Operators watch the wafers through the front of a cabinet that moves up and down by 370 mm; this is its pane. Datum is the underside of the rim above the pane, on the centreline. A 1.2 mm steel front panel has an opening 336 mm wide, from 80 to 516 mm down, and M4 screws 22 mm down on the centreline and 533 mm down at 92 mm each side. Behind the panel, grooves in the side posts leave 4.3 mm for the pane's thickness; their lips are 394 mm apart and their floors 404 mm. A fixed deck's edge passes 3.1 mm behind the grooves. Expect a touch of 10 N in the middle, and a swing of 20 °C. Yearly need: 300. It must not splinter over wafers.

Glass or acrylic could splinter, so the pane is polycarbonate, smoked, and routed from flat sheet.

I make it 402.6 mm wide. That puts 4.3 mm of each edge into the post's groove and leaves 0.7 mm to the groove's floor for growth. It starts 1 mm below the rim and is 545 mm high, so it passes the opening by 30 mm at the foot, where the lower screws hold it.

The thickness is 4 mm, about the most the grooves take, because the deck passes so close. Held at its edges, the pane bends by roughly 0.014 × 10 × 394² / 14,300 = 1.5 mm under 10 N, and the gap is 3.1 mm. A push of more than about 20 N would make it rub.

The three holes are 5.5 mm for M4 screws. Over the 511 mm between the screw rows, the plastic grows about 0.5 mm more than the steel in 20 °C.

CAD program (CadQuery, mm):

```python
"""Window. Z points up, and its zero lies 9 mm above the underside of the rim; y = 0 lies 218.1 mm behind the front panel's outer face."""

import cadquery as cq

STAINLESS = 1.2  # sheet of the front panel
FRONT_PANEL_Y = (-218.1, -218.1 + STAINLESS)
PANE_HALF = 201.3
PANE_Z = (-555, -10)
PANE_T = 4
WINDOW_SCREWS = [(0, -31), (-92, -542), (92, -542)]


def make_window():
    return (
        cq.Workplane("XZ", origin=(0, FRONT_PANEL_Y[1], 0))
        .moveTo(0, (PANE_Z[0] + PANE_Z[1]) / 2)
        .rect(2 * PANE_HALF, PANE_Z[1] - PANE_Z[0])
        .extrude(-PANE_T)
        .edges("|Y")
        .fillet(6)
        .faces("<Y")
        .workplane(origin=(0, 0, 0))
        .pushPoints(WINDOW_SCREWS)
        .hole(5.5)
    )


result = make_window()
```
